This piece collects the torque of three first-stage planets in a screwdriver gearbox and passes it to the sun of the next stage.

The datum is its front face. Three hardened pins, 1.99 mm in diameter and 7.8 mm long, stand out behind at 120° on a radius of 7.2 mm. The planets on them start 3.9 mm behind the datum and are 4 mm wide. The sun enters from the front with a hexagon, 4.95 mm across flats and 3.6 mm long. A loose thrust washer, 8.4 to 20.6 mm in diameter, runs against the front face.

The piece has no bearing: it floats on its planets inside a ring gear whose tooth tips lie on 21 mm. It turns at up to 4,000 rpm, both ways, in grease. The peak torque is 0.4 N m, or 18.5 N at each pin. Quantity: 1,000 a year.

The pins must stay tight and in place, so I avoid hardening after the holes are cut. The plate is turned from 42CrMo4 bar that is already heat-treated, and the three holes are then sized at 1.97 mm, 0.02 under the pins.

At 3.8 mm thick, it holds about 3.6 mm of each pin and leaves 0.1 mm before the planets. The 18.5 N acts 2.1 mm behind the plate, a moment of 39 N mm on each pin.

The outside is 20 mm. That gives the floating plate 0.5 mm all round inside the ring's teeth and leaves 1.8 mm of metal outside the pin holes.

A hexagon of 5 mm across flats is broached right through for the sun, with 0.05 mm of play for retaining compound. The broach follows a 5.1 mm bore, chamfered at both mouths.

CAD program (CadQuery, mm):

```python
"""First carrier."""

import math
import cadquery as cq

LEAD = 0.3  # lead-in chamfers
MODULE = 0.4
TEETH = 18
PLANET_ANGLES = (0, 120, 240)
ORBIT = MODULE * TEETH
PIN_HOLE = 1.97
CARRIER_D = 20
FIRST_PLATE_T = 3.8
SUN_AF = 5
HEX_PILOT = 5.1


def polar(radius, angle):
    return radius * math.cos(math.radians(angle)), radius * math.sin(math.radians(angle))


carrier = (
    cq.Workplane("XY")
    .circle(CARRIER_D / 2)
    .circle(HEX_PILOT / 2)
    .extrude(FIRST_PLATE_T)
    .edges(cq.selectors.RadiusNthSelector(-1))
    .chamfer(LEAD)
    .edges(cq.selectors.RadiusNthSelector(0))
    .chamfer(0.4)
)

sun_hex = (
    cq.Workplane("XY")
    .polygon(6, SUN_AF / math.cos(math.radians(30)))
    .extrude(FIRST_PLATE_T)
)
pin_holes = (
    cq.Workplane("XY")
    .pushPoints([polar(ORBIT, a) for a in PLANET_ANGLES])
    .circle(PIN_HOLE / 2)
    .extrude(FIRST_PLATE_T)
)

result = carrier.cut(sun_hex).cut(pin_holes)
```
